This part joins a ball nut and four guide blocks to the user's tooling plate, round a fixed cover. Sizes from the screw's axis and the part's middle; x to the rear.

- Plate at z +42: four M5 at 72 x 122, two 6 mm dowels at y ±61.
- Sensor flag, to go on either side: two M5, 50 apart at z +25.
- Guide blocks, 34 wide, tops at z -3, at x -18 and +34, y ±39; two M4 each, 26 across.
- Nut: body 28, running 47 forward from its flange seat at x +2; flange 48 with flats 40, four M5 on 38. Its grease nipple must be reached from the front with the plate on.
- Bumper faces 408 apart; travel between them 318.
- Cover: skirts to y ±54.5 and down to z +25, underside z +33.5. Base walls: inside y ±60, tops z +12.
- At the rear end it passes over a block 40 wide, top z +20; at the front between feet 46 apart, over a sill at z -21.5.
- Load 88 kg; thrust 2,080 N peak.
- 1,000 a year.

Ears, deck and nut boss all run lengthways, so one 6063-T6 extrusion gives the section and milling opens the ends. The bumpers and the travel fix the length: 408 - 318 = 90.

The ears are 11 thick and start at y 56, which clears the cover by 1.5 and leaves 2 mm of wall inside the dowel holes. The deck runs out between base wall and cover skirt.

The nut's boss is 43 wide and ends at z -20.5, so it passes between the front feet with 1.5 each side and 1 over the sill. Behind the flange seat a tunnel, 42 wide and up to z +24.5, takes the rear block. The nut's bore is 28.3, so the nut can settle on the screw's line before its flange is clamped.

A lip on one side locates the two blocks there; the other two find their own place. A groove 18 wide leads the grease gun from the front end to the nipple.

The model, in build123d:

```python
"""Carriage. Origin: the middle, on the screw's axis.

Heights (_Z) are counted from the base's underside, SCREW_Z below that axis.
"""

from math import radians, tan
from build123d import *

PITCH = {3: 0.5, 4: 0.7, 5: 0.8, 6: 1}
CLEAR = {3: 3.4, 4: 4.5, 5: 5.5, 6: 6.6}
COUNTERBORE = {3: 6.5, 4: 7.5, 5: 9.5, 6: 11}
CAP_HEAD = {3: (5.5, 3, 2.5), 4: (7, 4, 3), 5: (8.5, 5, 4), 6: (10, 6, 5)}  # ISO 4762
EDGE = 0.5
RUN_ON, DRILL_POINT = 3, 118  # pitches that a tap drill runs past its thread; its point
SCREW_Z = 36
SEAT_Z = 9
DOWEL_D = 6
RAIL_Y = 39
BLOCK_STEEL_L = 23
BLOCK_H = 24
BLOCK_HOLES = 26
BLOCK_XS = (-18, 34)  # from the carriage's middle; the front pair clears the front block's feet, the rear pair's bodies end with the carriage
PAD_Z = SEAT_Z + BLOCK_H
CARRIAGE_L, CARRIAGE_W = 90, 134
EAR_T, EAR_Z0, EAR_Z1 = 11, 50, 78
EAR_HOLES, EAR_ROWS, FLAG_HOLES, FLAG_HOLE_Z = 72, 122, 50, 61
EAR_THREAD, EAR_DOWEL_DEPTH, DOWEL_PILOT_D, DOWEL_PILOT_DEPTH, NUT_THREAD = 15, 12, 5.8, 13, 11.5
DECK_Z0, DECK_Z1, EAR_ROOT_R, EAR_HEEL_R, DECK_R = 46, 56.5, 2.5, 1, 1.2
BOSS_W, BOSS_Z = 43, 15.5
LEG_X = BLOCK_XS[0] - BLOCK_STEEL_L / 2
STRIKER_W = 68  # beside the boss the legs run on to the front end, where they meet the bumpers
LIP_T, LIP_Z0, LIP_Z1 = 2.5, 29, 41  # both near guide blocks lie against this lip; the far ones find their own place
HUMP_W, HUMP_FOOT_W, HUMP_Z = 72, 84, 66
TUNNEL_W, TUNNEL_Z, TUNNEL_R = 42, 60.5, 6.5
BLOCK_SCREW_Z = DECK_Z1 - CAP_HEAD[4][1]
BLOCK_SCREWS = [(x, y + way * BLOCK_HOLES / 2) for x in BLOCK_XS for y in (-RAIL_Y, RAIL_Y) for way in (-1, 1)]
NUT_X = 2
NUT_D = 28
NUT_FLANGE_T = 10
NUT_PCD = 38
NUT_SEAT_D = NUT_D + 0.3  # the nut is set to the screw, whatever the guides' height, before its flange is clamped
GUN_WAY_Y, GUN_WAY_W, GUN_WAY_Z = 11.5, 18, 56  # a groove in the carriage leads the gun to it, under the user's plate
SIDES = (-1, 1)
DOWN = (Align.CENTER, Align.CENTER, Align.MAX)
STANDING = (Align.CENTER, Align.MIN)


def rear_face(x=0, z=0):
    """Plane that looks along +X, drawn in Y and height, on a piece whose origin is at height z."""
    return Plane((x, 0, -z), x_dir=(0, 1, 0), z_dir=(1, 0, 0))


def both_sides(*half):
    return [*half, *((-y, z) for y, z in reversed(half))]


def corners(sketch, *points):
    return [v for v in sketch.vertices() if any(abs(v.X - y) + abs(v.Y - z) < 0.01 for y, z in points)]


def drill(d, depth):
    Cylinder(d / 2, depth, align=DOWN, mode=Mode.SUBTRACT)


def bore(d, depth):
    """A seat with a lead-in."""
    drill(d, depth)
    Cone(d / 2, d / 2 + EDGE, EDGE, align=DOWN, mode=Mode.SUBTRACT)


def blind(d, depth):
    """A drilled hole that ends in the drill's point."""
    drill(d, depth)
    with Locations((0, 0, -depth)):
        Cone(0, d / 2, d / 2 / tan(radians(DRILL_POINT / 2)), align=DOWN, mode=Mode.SUBTRACT)


def tap(size, depth):
    drill(size, depth)
    blind(size - PITCH[size], depth + RUN_ON * PITCH[size])


def counterbore(size, sink, depth):
    drill(COUNTERBORE[size], sink)
    drill(CLEAR[size], depth)


def carriage_profile():
    side, inner = CARRIAGE_W / 2, CARRIAGE_W / 2 - EAR_T
    with BuildSketch() as profile:
        Polygon(*both_sides((inner, PAD_Z), (inner, EAR_Z0), (side, EAR_Z0), (side, EAR_Z1),
                            (inner, EAR_Z1), (inner, DECK_Z1), (HUMP_FOOT_W / 2, DECK_Z1), (HUMP_W / 2, HUMP_Z)), align=None)
        with Locations((0, BOSS_Z)):
            Rectangle(BOSS_W, PAD_Z - BOSS_Z, align=STANDING)
        with Locations((-inner, LIP_Z0)):
            Rectangle(LIP_T, LIP_Z1 - LIP_Z0, align=(Align.MAX, Align.MIN))
        fillet(corners(profile, *both_sides((inner, EAR_Z0), (HUMP_FOOT_W / 2, DECK_Z1), (HUMP_W / 2, HUMP_Z))), EAR_ROOT_R)
        fillet(corners(profile, *both_sides((side, EAR_Z0))), EAR_HEEL_R)
        fillet(corners(profile, *both_sides((inner, DECK_Z1))), DECK_R)
        chamfer(corners(profile, *both_sides((side, EAR_Z1), (inner, EAR_Z1))), EDGE)
    return profile.sketch


side, end = CARRIAGE_W / 2, CARRIAGE_L / 2
with BuildPart() as carriage:
    extrude(rear_face(0, SCREW_Z) * carriage_profile(), amount=end, both=True)
    # The legs are cut back in front of the guide blocks
    with BuildSketch(Plane.XY.offset(DECK_Z0 - SCREW_Z)), Locations((LEG_X, 0)), GridLocations(0, STRIKER_W + side, 1, 2):
        RectangleRounded(end, side, TUNNEL_R, align=(Align.MAX, Align.CENTER))
    extrude(amount=BOSS_Z - DECK_Z0, mode=Mode.SUBTRACT)
    # Tunnel for the nut's flange and the rear block
    with BuildSketch(rear_face(NUT_X, SCREW_Z)):
        RectangleRounded(TUNNEL_W, TUNNEL_Z, TUNNEL_R, align=STANDING)
        Rectangle(2 * RAIL_Y, PAD_Z, align=STANDING)
    extrude(amount=end, mode=Mode.SUBTRACT)
    # Nut housing 16
    with Locations(rear_face(NUT_X)):
        bore(NUT_SEAT_D, end + NUT_X)
        with PolarLocations(NUT_PCD / 2, 4, 45):
            tap(5, NUT_THREAD)
    # Guide blocks
    with Locations((0, 0, HUMP_Z - SCREW_Z)), Locations(*BLOCK_SCREWS):
        counterbore(4, HUMP_Z - BLOCK_SCREW_Z, HUMP_Z - PAD_Z)
    # Groove from the front end to the nut's nipple
    with BuildSketch(Plane.XY.offset(GUN_WAY_Z - SCREW_Z)):
        SlotCenterPoint((-end, GUN_WAY_Y), (NUT_X + NUT_FLANGE_T / 2, GUN_WAY_Y), GUN_WAY_W)
    extrude(amount=HUMP_Z - GUN_WAY_Z, mode=Mode.SUBTRACT)
    # Ears: the user's plate and its ISO 2338 dowels on top, the flag on either side
    with Locations((0, 0, EAR_Z1 - SCREW_Z)):
        with GridLocations(EAR_HOLES, EAR_ROWS, 2, 2):
            tap(5, EAR_THREAD)
        with GridLocations(0, EAR_ROWS, 1, 2):
            drill(DOWEL_D, EAR_DOWEL_DEPTH)
            blind(DOWEL_PILOT_D, DOWEL_PILOT_DEPTH)
    for way in SIDES:
        with Locations(Plane((0, way * side, FLAG_HOLE_Z - SCREW_Z), (1, 0, 0), (0, way, 0))), GridLocations(FLAG_HOLES, 0, 2, 1):
            drill(5, EAR_T)

result = carriage.part
```
